A robot joint has a plastic cap over its electronics. Design the seal between cap and housing.

- The housing is a cylinder of 151 mm outside diameter with a 4 mm wall, cut off at 18° to square. Its milled rim is the lower sealing face.
- The cap rests on posts inside, which fix a gap of 2.0 mm between its own flat face and the rim. That face reaches inward to about 2.5 mm from the housing's outer edge.
- A lip on the cap overlaps the rim outside, 0.35 mm clear of the housing.
- Four M3 screws hold the cap, so the seal must not push hard enough to bow it.
- Keep out dust and splashed water, IP54, indoors.
- The cap is taken off for service.
- 8,000 a year, two per robot.

The gap is fixed and the screws are few, so the seal should be soft and take up errors in height. I choose closed-cell foam, 3 mm thick; open cells, squeezed this little, would let water through. Closing to 2 mm squeezes it by a third, and it still touches if the gap opens by several tenths.

The slanted cut makes the rim an ellipse. The outer edge follows it: 151 mm one way and 151 / cos 18° = 158.8 mm the other. That keeps the foam inside the cap's lip.

The ring is 3.2 mm wide on the short axis. It lies wholly on the 4 mm rim, with 0.8 mm to spare inside, and covers the cap's narrower face.

It is a flat shape of one thickness, so a steel-rule die cuts it from sheet. Moulding would add a tool and give nothing that this joint needs.

The model, in OpenSCAD:

```openscad
// Large gasket.

$fn = 360;

r = 75.5;
slant = 18;

GASKET = 3;
GASKET_WIDTH = 3.2;
eps = 0.01;

stretch = 1 / cos(slant);

module gasket() {
    scale([stretch, 1, 1])
        difference() {
            cylinder(h = GASKET, r = r);
            translate([0, 0, -eps])
                cylinder(h = GASKET + 2 * eps, r = r - GASKET_WIDTH);
        }
}

gasket();
```
